- Holds an inductive overtravel switch that looks up at a passing carriage plate.
- Switch: M12 × 1, 100 long, 55 g, upright, clamped between two nuts 18 across flats. Its face belongs 2 below the plate.
- Fixing: the top edge of an end plate, 25.4 wide, with two M6 threads on its centre line, 30 apart.
- The switch's axis stands 39.7 inboard of that line.
- The carriage plate's underside is 58 above the edge.
- The trip point must be adjustable along the travel by at least 3 mm each way, once installed.
- 40 needed yearly, for a cleanroom.

Everything to be joined lies in one level plane, so a flat plate does it, with no fold to get out of square. It lies on the end plate's edge and reaches inboard, 68 × 50 with 5 mm corners. The switch passes through a 12.5 hole. Its own two nuts clamp it there and set the 2 mm gap, so height needs no feature in the bracket.

Along the travel, the M6 screws sit in slots 14 long and 6.6 wide, which gives 3.7 each way. The slots lie side by side, 30 apart, and don't keep the bracket square while it is moved: on loose screws it can turn about 11 degrees either way. So it is lined up with the end plate by eye, and the trip point is checked once the screws are tight. A slight turn left in it does no harm, as the switch is round.

The switch weighs only 55 g and hangs 27 beyond the end plate. 4.76 sheet is far stronger than that needs, and stays stiff when the nuts are pulled tight. Laser-cut S235 gives outline, slots and hole in one operation, and paint protects it.

The part in FreeCAD (millimetres):

```python
"""Switch bracket."""

import FreeCAD as App
import Part
from FreeCAD import Vector

SCREWS = {3: (0.5, 2.5, 3.4, 6.5, 5.5, 2.5), 4: (0.7, 3.3, 4.5, 8, 7, 3), 5: (0.8, 4.2, 5.5, 10, 8.5, 4),
          6: (1, 5, 6.6, 11, 10, 5), 8: (1.25, 6.8, 9, 15, 13, 6), 10: (1.5, 8.5, 11, 18, 16, 8),
          12: (1.75, 10.2, 13.5, 20, 18, 10), 16: (2, 14, 17.5, 26, 24, 14), 20: (2.5, 17.5, 22, 33, 30, 17)}


def slot_overall(x, y, length, width, height):
    r = width / 2
    a = length / 2 - r
    outline = Part.Wire([
        Part.LineSegment(Vector(x - a, y - r, 0), Vector(x + a, y - r, 0)).toShape(),
        Part.Arc(Vector(x + a, y - r, 0), Vector(x + a + r, y, 0), Vector(x + a, y + r, 0)).toShape(),
        Part.LineSegment(Vector(x + a, y + r, 0), Vector(x - a, y + r, 0)).toShape(),
        Part.Arc(Vector(x - a, y + r, 0), Vector(x - a - r, y, 0), Vector(x - a, y - r, 0)).toShape(),
    ])
    return Part.Face(outline).extrude(Vector(0, 0, height))


X_TRAVEL = 600
SWITCH_TRIP = 3
TRACK_LENGTH = 2180
END_PLATE = 25.4
CARRIAGE_LENGTH = 920
SWITCH_BRACKET = 4.76
SWITCH_X = X_TRAVEL + SWITCH_TRIP + CARRIAGE_LENGTH / 2
SWITCH_BRACKET_THREADS = [(0, -15), (0, 15)]
SWITCH_HOLE = Vector(SWITCH_X - (TRACK_LENGTH + END_PLATE) / 2, 0, 0)


def make_switch_bracket():
    near, far = SWITCH_HOLE.x - 16, END_PLATE / 2
    plate = Part.makeBox(far - near, 50, SWITCH_BRACKET, Vector(near, -25, 0))
    corners = [e for e in plate.Edges if e.BoundBox.ZLength > SWITCH_BRACKET / 2]
    plate = plate.makeFillet(5, corners)
    cuts = [slot_overall(x, y, 14, SCREWS[6][2], SWITCH_BRACKET)  # to set where the switch trips
            for x, y in SWITCH_BRACKET_THREADS]
    cuts.append(Part.makeCylinder(12.5 / 2, SWITCH_BRACKET, SWITCH_HOLE))
    return plate.cut(cuts)


result = make_switch_bracket()
Part.show(result)
```
